The upright pillar of a microscope is a hollow casting, open at the rear. It needs a closure that keeps dust and splashes out and looks tidy from behind.

- The pillar's rear face is flat, 50 mm wide and 261 mm high. Heights count from its foot.
- The opening is 44 mm wide from 7 to 231 mm, and 34 mm wide from there to the top.
- M3 threads in the face: one on the centre line at 3.5 mm, two at 237 mm, 21 mm to each side.
- The base lies directly below the closure, and a bridge plate juts out above it at 261 mm.
- Someone moving the instrument may press on it with 25 N.
- Air of 5 to 40 °C; wiped with 70% ethanol.
- Quantity: 2,000 a year.

This is a flat lid, so I cut it from sheet with a laser. No tool is needed, and the three holes come in the same cut. Aluminium 5052 does not rust where the paint gets scratched.

One millimetre is thick enough. A 25 N press in the middle of the 44 mm opening, carried by a strip 44 mm wide, gives 25 x 44 / 4 = 275 N mm. The stress is 275 / (44 x 1² / 6) = 38 MPa, far below the yield of this sheet.

The lid is 49 mm wide, so it stays 0.5 mm inside the pillar's edges and a small shift does not show. It starts 0.3 mm above the base and ends 0.5 mm below the bridge plate, so neither pushes it off its face. But the opening runs to the top, so the upper gap alone would leave a slit 34 mm wide and 0.5 mm high that lets dust and splashes in. I close it with a 40 mm bead of neutral-cure silicone, laid from behind into the corner under the bridge plate once that is on. It reaches 3 mm past the slit at each end, and is cut before the lid comes off. The holes are 3.4 mm for M3, which takes up the scatter between three threads. Corners have a 1 mm radius.

The part in CadQuery (millimetres):

```python
"""Pillar back."""

import cadquery as cq

PILLAR_HALF = 25
PILLAR_H = 261
SIDES = (-1, 1)
CLEARANCE = {3: 3.4}

BACK_SCREWS = [(0, 3.5), *[(s * 21, PILLAR_H - 24) for s in SIDES]]

result = (
    cq.Workplane("YZ", origin=(0, 0, 0.3))
    .box(2 * (PILLAR_HALF - 0.5), PILLAR_H - 0.5 - 0.3, 1, centered=(True, False, False))  # silicone seals the gap above
    .edges("|X")
    .fillet(1)
    .faces(">X")
    .workplane(origin=(0, 0, 0))
    .pushPoints(BACK_SCREWS)
    .hole(CLEARANCE[3])
)
```
